- Keeps dust out of the joint between a motor's rear housing and its encoder cover.
- Both faces are flat. Datum: the motor's axis; x across, y up.
- Outside of the joint: 40 square, with the corners at 135° and 315° cut back to walls 12.5 from the centre lines and a root 19.2 from the axis. Nothing may stick out there, since mounting screws pass.
- Inside of the cover's rim: 35.6 diameter, with round recesses of radius 3.2 at (11.4, 15.2) and (-11.4, -15.2) that must stay open.
- Two M2.5 screws clamp the joint at (17.2, 11.7) and (-17.2, -11.7).
- The clamped joint may be up to 0.5 thick.
- IP40, 90 C, some oil mist; 10,000 a year.

Oil mist and 90 C suit NBR. I take 0.5 mm sheet and let the screws press it to 0.4 mm, a squeeze of 20%, which keeps the joint inside its 0.5 mm.

The outline follows the rim on both sides, because there is no width to give away. The rubber is 1.3 mm wide between a screw hole and the side, and 1.4 mm at the cut-back corners. Webs like these are too narrow for a steel-rule die, so the gasket is cut on the laser. The screw holes are 3 mm, closed all round, so the two screws also hold the gasket in place.

The part in build123d (millimetres):

```python
"""Cover gasket."""

import math
from build123d import *

FRAME = 40
HALF = FRAME / 2
CORNER_CHAMFER = 1
GROOVE_WALL = 12.5  # two corners are grooved for the heads of the M4 mounting screws, ISO 4762
GROOVE_ROOT = 14.7
GROOVE_CHAMFER = 0.6
EDGE_R = 0.4
CLAMP_CIRCLE = 38
CLAMP_ANGLE = 53
LOBE_BLEND = 1.5
GASKET_T = 0.5
COVER_BORE = 35.6
COVER_LOBE_R = 3.2
COVER_SCREWS = [(17.2, 11.7), (-17.2, -11.7)]
COVER_HOLE = 3


def polar(radius, angle):
    return radius * math.cos(math.radians(angle)), radius * math.sin(math.radians(angle))


def circle_of(diameter, count, first):
    return [polar(diameter / 2, first + k * 360 / count) for k in range(count)]


CLAMP_SCREWS = circle_of(CLAMP_CIRCLE, 2, CLAMP_ANGLE)


def frame_corners(grooved=True):
    """Corners of the motor's section, anticlockwise."""
    near = HALF - CORNER_CHAMFER
    half = [(HALF, near), (near, HALF)]
    if grooved:
        side = [(GROOVE_CHAMFER - GROOVE_WALL, HALF), (-GROOVE_WALL, HALF - GROOVE_CHAMFER), (-GROOVE_WALL, GROOVE_ROOT)]
    else:
        side = [(-near, HALF)]
    half += side + [(-y, -x) for x, y in reversed(side)]
    return half + [(-x, -y) for x, y in half]


def frame_outline(grooved=True):
    with BuildSketch() as outline:
        Polygon(*frame_corners(grooved), align=None)
        fillet(outline.vertices(), EDGE_R)
    return outline.sketch


def lobed_outline(diameter, lobe_r):
    """A circle with a lobe at each encoder clamp."""
    with BuildSketch() as outline:
        Circle(diameter / 2)
        with Locations(*CLAMP_SCREWS):
            Circle(lobe_r)
        necks = [v for v in outline.vertices() if abs(math.hypot(v.X, v.Y) - diameter / 2) < 0.01 and abs(v.Y) > 1]
        fillet(necks, LOBE_BLEND)
    return outline.sketch


with BuildPart() as gasket:
    with BuildSketch():
        add(frame_outline())
        add(lobed_outline(COVER_BORE, COVER_LOBE_R), mode=Mode.SUBTRACT)
        with Locations(*COVER_SCREWS):
            Circle(COVER_HOLE / 2, mode=Mode.SUBTRACT)
    extrude(amount=GASKET_T)

result = gasket.part
```
